A mower deck hangs on four swinging links. This part is the pivot at the deck's end of each link; 160 are needed a year.

Measured from the inner face of the deck's carrier plate, toward the machine's middle:
- Carrier plate: an 8.2 mm hole for an M8 screw, which clamps the pin against the plate with up to 14 kN.
- Link: 6 mm thick, with a pressed-in polymer bush of 12 mm bore, 7 mm long. The bush's flange, 1 mm thick and 20 mm across, faces the plate.
- The link must swing about 20° each way, freely, with 0.2 mm of play at each side, and must not come off.

Load on the bush: 370 N, three times that in a shock. Wet grass and dust; no regular greasing.

Bush and link together are 7 mm thick. With 0.2 mm of play on both sides the journal becomes 7.4 mm long, and the screw can be fully tight while the link still swings. A head 20 mm across and 3 mm thick keeps the link on.

The journal is 12 mm, to suit the bush, and bored 8.2 mm for the screw. That leaves a wall of 1.9 mm, and 49 mm² of section at the chamfered end. At 14 kN it is pressed there with 284 MPa. S235 would yield, so the pin is C45, turned and drilled from bar, then zinc plated.

The bush itself has an easy life: 370 N on 12 x 7 mm is 4.4 MPa, and 13 MPa in a shock. A small chamfer leads the pin into it.

The model, in CadQuery:

```python
"""Link pin. z = 0 is the head's shoulder, 7.4 from the carrier plate's inner face; z runs toward the plate."""

import cadquery as cq

PLAY = 0.2  # at each side of the link
LINK_T = 6
LINK_BUSH = (12, 14, 7, 20, 1)
CARRIER_IN = 114
LINK_IN = CARRIER_IN - PLAY - LINK_BUSH[4] - LINK_T
PIN_HEAD, PIN_BORE = 3, 8.2

r, end = LINK_BUSH[0] / 2, CARRIER_IN - LINK_IN + PLAY
pin = (
    cq.Workplane("XZ")
    .polyline(
        [
            (PIN_BORE / 2, -PIN_HEAD),
            (9.5, -PIN_HEAD),
            (10, 0.5 - PIN_HEAD),
            (10, 0),
            (r, 0),
            (r, end - 0.3),
            (r - 0.3, end),
            (PIN_BORE / 2, end),
        ]
    )
    .close()
    .revolve(360, (0, 0, 0), (0, 1, 0))
)

result = pin
```
